Two 13 mm service hoses leave the rear face of a machine's steel crossbeam, a 5 mm flange, through a rubber grommet in a 35 mm hole, and continue in a protective sleeve of 48 mm outside diameter to a head that moves 400 mm up and down. The grommet's barb, 38 mm across, stands 2 mm proud of the flange, and farther along the bundle turns sideways past a lamp whose face stands 58 mm off it. Design the piece that leads the hoses out to where the sleeve begins and takes its sideways pull, some 100 N, outdoors in concrete splashes; one per machine, 40 a year.

A piece of square tube does the whole job: the hoses run inside it, and its end is welded to the flange round the grommet. The tube is 50 x 50 x 3 mm in S355. Its 44 mm inside clears the 38 mm barb, and its outside matches the 48 mm sleeve that carries on behind it.

The length is 100 mm. This puts the start of the sleeve well behind the lamp's face at 58 mm, so the bundle has room to turn sideways without rubbing on the lamp.

Strength does not decide the section: 100 N at 100 mm is 10 Nm, or about 1 MPa in this tube. Two square saw cuts make the piece, and the inner edge of its free end is rounded to a 2 mm radius all round before the tube is welded on and painted. A saw cut alone leaves that edge sharp, and the sideways pull drags the bare hoses over it as the head moves, because the 48 mm sleeve cannot enter the 44 mm inside to shield them. The 3 mm wall keeps a 1 mm flat outside the radius. It has no holes and is painted with the frame it is welded to.

CAD program (OpenSCAD, mm):

```openscad
// Hose arm.

$fn = 96;

RAIL_T = 3;
RAIL_R = 6;
HOSE_ARM_W = 50;
HOSE_ARM_L = 100;
LIP_R = 2;
eps = 0.01;

module rounded_square(w, r) {
    offset(r) square(w - 2 * r, center = true);
}

// Half of the bore's lengthwise section, from x = inner to r, flared at the far end.
module bore_profile(r, inner = 0) {
    polygon(concat(
        [[inner, -eps], [r, -eps]],
        [for (i = [0:24])
            let (a = i * 90 / 24)
            [r + LIP_R * (1 - cos(a)), HOSE_ARM_L - LIP_R + LIP_R * sin(a)]],
        [[r + LIP_R, HOSE_ARM_L + eps], [inner, HOSE_ARM_L + eps]]
    ));
}

// A square bore along z with rounded corners and a rounded lip.
module bore(w, r) {
    c = w / 2 - r;
    for (a = [0:90:270])
        rotate([0, 0, a]) {
            translate([c, c, 0])
                rotate_extrude()
                    bore_profile(r);
            rotate([90, 0, 0])
                linear_extrude(2 * c, center = true)
                    bore_profile(w / 2, inner = -1);
        }
}

module hose_arm() {
    rotate([90, 0, 90])
        difference() {
            linear_extrude(HOSE_ARM_L)
                rounded_square(HOSE_ARM_W, RAIL_R);
            // the bare hoses are dragged over this edge
            bore(HOSE_ARM_W - 2 * RAIL_T, RAIL_R - RAIL_T);
        }
}

hose_arm();
```
